- Closes the cylinder of a small air gripper at the end that bolts to a machine, and stops the piston.
- Datum: the seat it rests on, z 0, and the piston's axis; front is -y.
- Seat: 30 wide between two lands, 27 deep. The machine's flange lies on the lands at z 1.9.
- Cylinder mouth: Ø20, its centre 0.4 behind the axis; to be sealed with an 18x1 O-ring.
- Piston: crown Ø15.8 rises to z -0.2, and its Ø10 boss strikes at z 0.
- Threads in the seat: M2.5 at ±8/±10.5, for countersunk screws with Ø4.7 heads.
- Air: two Ø2 risers at ±12.5/8, each with a 2.5x1 O-ring in a Ø4.6 recess of the seat, 0.8 deep, to be covered by a flat face; to be continued to the flange and pluggable with M2.
- Two Ø3.8 switch slots at x ±3, y -11.8 must stay open from above.
- Load: 8 bar, or 271 N from the piston.
- 1,000 a year.

Between seat and flange there is 1.9 mm. The plate is 1.8 mm thick, so the machine bears on the lands and never on the cover. The M2.5 heads end flush with the plate, 0.1 mm below the machine's flange. The piston's load is 271 / 4 = 68 N a screw.

I mill it from 7075-T6 flat bar, spigot first, and hard-anodise it. The spigot is 19.9 mm across and 3.1 mm long, with the O-ring's groove round it. It sits 0.4 mm to the rear with the cylinder's mouth, but its 16.4 mm hollow stays on the piston's axis and clears the crown by 0.3 mm all round.

A notch 10 mm wide and 3.7 mm deep leaves both switch slots open: they span 9.8 mm and reach 3.6 mm in. The air holes are threaded M2 for plugs. A third M2 hole at the rear takes a jacking screw, which lifts the spigot out against its seal.

The model, in CadQuery:

```python
"""Cover."""

import cadquery as cq

CLEAR = {1.6: 1.8, 2: 2.4, 2.5: 2.9, 3: 3.4}  # ISO 273 clearance holes
BREAK = 0.2
LEAD_IN = 0.3
DEPTH = 27
PORT_X = 12.5
RISER_Y, BASE_PORT_M = 8, 2
MOUTH_D = 20
MOUTH_Y = 0.4
THIN_GLAND_DEEP = 0.8
THIN_GLAND_W = 1.4
COVER_SEAT_W, COVER_T, COVER_GAP = 30, 1.8, 0.1
COVER_W = COVER_SEAT_W - 2 * COVER_GAP
NOTCH_W, NOTCH_DEEP, NOTCH_R = 10, 3.7, 2
COVER_SCREW_X, COVER_SCREW_Y, COVER_M, COVER_SINK_D = 8, 10.5, 2.5, 5.5  # ISO 15065 countersinks
JACK_Y = 11.8  # jacking thread, the size of the base ports
SPIGOT_D, SPIGOT_H, COVER_SEAL_Z = MOUTH_D - 0.1, 3.1, -1.5
HOLLOW_D = 16.4  # takes the crown of the piston
SIDES = (1, -1)


def corners(x, y):
    return [(-x, -y), (x, -y), (x, y), (-x, y)]


COVER_SCREWS = corners(COVER_SCREW_X, COVER_SCREW_Y)
RISERS = [(s * PORT_X, RISER_Y) for s in SIDES]


def tap_mouth(m):
    return 1.08 * m


notch = (
    cq.Workplane("XY", origin=(0, -DEPTH / 2, 0))
    .rect(NOTCH_W, 2 * NOTCH_DEEP)
    .extrude(COVER_T)
    .edges("|Z")
    .fillet(NOTCH_R)
)
plate = (
    cq.Workplane("XY")
    .rect(COVER_W, DEPTH)
    .extrude(COVER_T)
    .cut(notch)
    .faces(">Z")
    .chamfer(BREAK)
)

# Spigot with the groove of the cover seal
r, low = SPIGOT_D / 2, -SPIGOT_H
groove_r = MOUTH_D / 2 - THIN_GLAND_DEEP
groove_low, groove_top = COVER_SEAL_Z - THIN_GLAND_W / 2, COVER_SEAL_Z + THIN_GLAND_W / 2
spigot = (
    cq.Workplane("XZ", origin=(0, MOUTH_Y, 0))
    .polyline(
        [
            (0, 0),
            (0, low),
            (r - LEAD_IN, low),
            (r, low + LEAD_IN),
            (r, groove_low),
            (groove_r, groove_low),
            (groove_r, groove_top),
            (r, groove_top),
            (r, 0),
        ]
    )
    .close()
    .revolve(360, (0, 0), (0, 1))
)
hollow = cq.Workplane("XY").circle(HOLLOW_D / 2).extrude(-SPIGOT_H)

cover = (
    plate.union(spigot)
    .cut(hollow)
    .faces(">Z")
    .workplane(origin=(0, 0, COVER_T))
    .pushPoints(COVER_SCREWS)
    .cskHole(CLEAR[COVER_M], COVER_SINK_D, 90)
    .faces(">Z")
    .workplane(origin=(0, 0, COVER_T))
    .pushPoints([*RISERS, (0, JACK_Y)])
    .cskHole(BASE_PORT_M, tap_mouth(BASE_PORT_M), 90)
)

result = cover
```
